This carriage joins a guide block, a ball nut and whatever the module moves. Datum: centre of the block's top face, y upward, z along the travel.

- Block: 27 mm wide, four M3 threads on a 20 mm square.
- Screw: 16 mm, axis at y 17. Its nut is a plain cylinder 28 × 42 mm, with a 90° conical seat in its side 3.5 mm from one end.
- Load: bolted on top with four M4 screws on a 30 mm square. It may be longer than the carriage and must pass over a tail plate that reaches y 32.
- Ends of stroke: coupling and tail plate leave 38 mm each way from the middle. A 22 mm bearing stands 1.5 mm out of the tail plate and must not be struck.

It carries 300 N downward, or a 5 kg tool 50 mm ahead of its face. The nut pushes with up to 1 kN. Users add switch flags at the sides. 900 a year.

One block of 6061-T6, 42 × 60 × 34 mm, milled in five set-ups, holds the nut directly and saves a separate nut housing.

The top face lies at y 33, 1 mm above the tail plate, with 2 mm of metal left over the nut. Below, a pocket 1 mm deep and 27.2 mm wide sets one shoulder against the guide block.

The nut's bore is 28 mm and 46 mm deep, so the nut rests on a solid floor and lies 4 mm inside the mouth. The tail bearing enters that recess, so the carriage can stop on the plate. An M5 thread in the side takes a cone-point screw, 0.3 mm off the centre of the nut's seat, which wedges the nut onto the floor. A circlip groove closes the bore.

The four M3 screws go down through 6 mm holes that cross the empty bore, so they are tightened before the nut goes in. The M4 threads stand beside the bore. M3 threads on both sides take flags; two M4 threads lie on one side.

The model, in CadQuery:

```python
"""Narrow carriage. Here y = 0 lies 30 mm below the guide block's top face, so every y is 30 more than in the brief."""

import cadquery as cq

PITCH = {2.5: 0.45, 3: 0.5, 4: 0.7, 5: 0.8}
CLEARANCE = {2.5: 2.7, 3: 3.4, 4: 4.5, 5: 5.5}
COUNTERBORE = {2.5: (5, 2.7), 3: (6, 3.2), 4: (7.5, 4.3), 5: (9.5, 5.5)}  # diameter, depth
TAP_RUNOUT = 2  # pitches of drilled hole under a blind thread
LEAD_IN = 0.5
SEAT_H, SEAT_PLAY = 1, 0.2  # a rail or block lies against one milled shoulder, and the other stands clear
NARROW_AXIS = 47
NARROW_BED = 17
BLOCK_W = 27
BLOCK_TOP = 13
BLOCK_HOLES = 20
BLOCK_SEAT_W = BLOCK_W + SEAT_PLAY
NUT_D = 28
NUT_L = 42
NUT_SEAT_AT = 3.5
WEDGE = 0.3  # the set screw stands off its seat's centre: at 2 N m its cone holds the nut on the bore's floor with 1.3 kN
NUT_RECESS = 4  # from the mouth of the bore to the nut
CIRCLIP_D = 29.4
CIRCLIP_GROOVE = 1.3
ABOVE_AXIS = 16
CARRIAGE_W, CARRIAGE_L = 42, 60
CARRIAGE_SEAT, CARRIAGE_TOP = NARROW_BED + BLOCK_TOP, NARROW_AXIS + ABOVE_AXIS
CARRIAGE_BASE = CARRIAGE_SEAT - SEAT_H
TOOL_HOLES, TOOL_THREAD = 30, 7.5
SCREW_WAY_D = 17.5
NUT_BORE_DEPTH = NUT_RECESS + NUT_L
BLOCK_GRIP = 2  # metal under the heads of the block screws
CARRIAGE_FLAG_SPAN = 44
FLAG_DROP = 6
FLAG_THREAD = 5
SIDE_HOLES_Y, SIDE_THREAD = (37, 55), 5  # M4 holes in the set screw's side of a narrow carriage
SET_SCREW_IN = NUT_RECESS + NUT_SEAT_AT + WEDGE  # from the mouth of the bore
ON_BASE = (True, False, True)


def pair(span, middle=0):
    return [middle - span / 2, middle + span / 2]


def grid(width, height, x=0, y=0):
    return [(u, v) for u in pair(width, x) for v in pair(height, y)]


def tap_drill(size):
    return size - PITCH[size]


def tapped_holes(body, face, points, size, depth):
    return (
        body.copyWorkplane(face)
        .pushPoints(points)
        .hole(size, depth)
        .pushPoints(points)
        .hole(tap_drill(size), depth + TAP_RUNOUT * PITCH[size])
    )


CARRIAGE_SCREWS = grid(BLOCK_HOLES, BLOCK_HOLES)


def nut_bore(mouth, way_d):
    """The seat of the ball nut, the groove of its DIN 472 circlip, and the screw's way through the floor."""
    return (
        cq.Workplane("XZ", origin=mouth)
        .polyline([
            (0, -CARRIAGE_L),
            (way_d / 2, -CARRIAGE_L),
            (way_d / 2, -NUT_BORE_DEPTH),
            (NUT_D / 2, -NUT_BORE_DEPTH),
            (NUT_D / 2, -NUT_RECESS),
            (CIRCLIP_D / 2, -NUT_RECESS),
            (CIRCLIP_D / 2, CIRCLIP_GROOVE - NUT_RECESS),
            (NUT_D / 2, CIRCLIP_GROOVE - NUT_RECESS),
            (NUT_D / 2, -LEAD_IN),
            (NUT_D / 2 + LEAD_IN, 0),
            (0, 0),
        ])
        .close()
        .revolve(360, (0, 0), (0, 1))
    )


top = cq.Workplane("ZX", origin=(0, CARRIAGE_TOP, 0))
right = cq.Workplane("YZ", origin=(CARRIAGE_W / 2, 0, 0))
left = cq.Workplane("ZY", origin=(-CARRIAGE_W / 2, 0, 0))

block_seat = cq.Workplane(origin=(SEAT_PLAY / 2, CARRIAGE_BASE, 0)).box(BLOCK_SEAT_W, SEAT_H, CARRIAGE_L, centered=ON_BASE)
part = (
    cq.Workplane(origin=(0, CARRIAGE_BASE, 0))
    .box(CARRIAGE_W, CARRIAGE_TOP - CARRIAGE_BASE, CARRIAGE_L, centered=ON_BASE)
    .cut(block_seat)
    .cut(nut_bore((0, NARROW_AXIS, CARRIAGE_L / 2), SCREW_WAY_D))
)
part = (
    part.copyWorkplane(top)
    .pushPoints(CARRIAGE_SCREWS)
    .cboreHole(CLEARANCE[3], COUNTERBORE[3][0], CARRIAGE_TOP - CARRIAGE_SEAT - BLOCK_GRIP)  # MGN12H pattern
)
part = tapped_holes(part, top, grid(TOOL_HOLES, TOOL_HOLES), 4, TOOL_THREAD)
part = tapped_holes(part, left, [(z, CARRIAGE_TOP - FLAG_DROP) for z in pair(CARRIAGE_FLAG_SPAN)], 3, FLAG_THREAD)
part = tapped_holes(part, right, [(CARRIAGE_TOP - FLAG_DROP, z) for z in pair(CARRIAGE_FLAG_SPAN)], 3, FLAG_THREAD)
part = tapped_holes(part, right, [(y, 0) for y in SIDE_HOLES_Y], 4, SIDE_THREAD)
part = (
    part.copyWorkplane(right)
    .pushPoints([(NARROW_AXIS, CARRIAGE_L / 2 - SET_SCREW_IN)])
    .hole(5, CARRIAGE_W / 2)
)

result = part
```
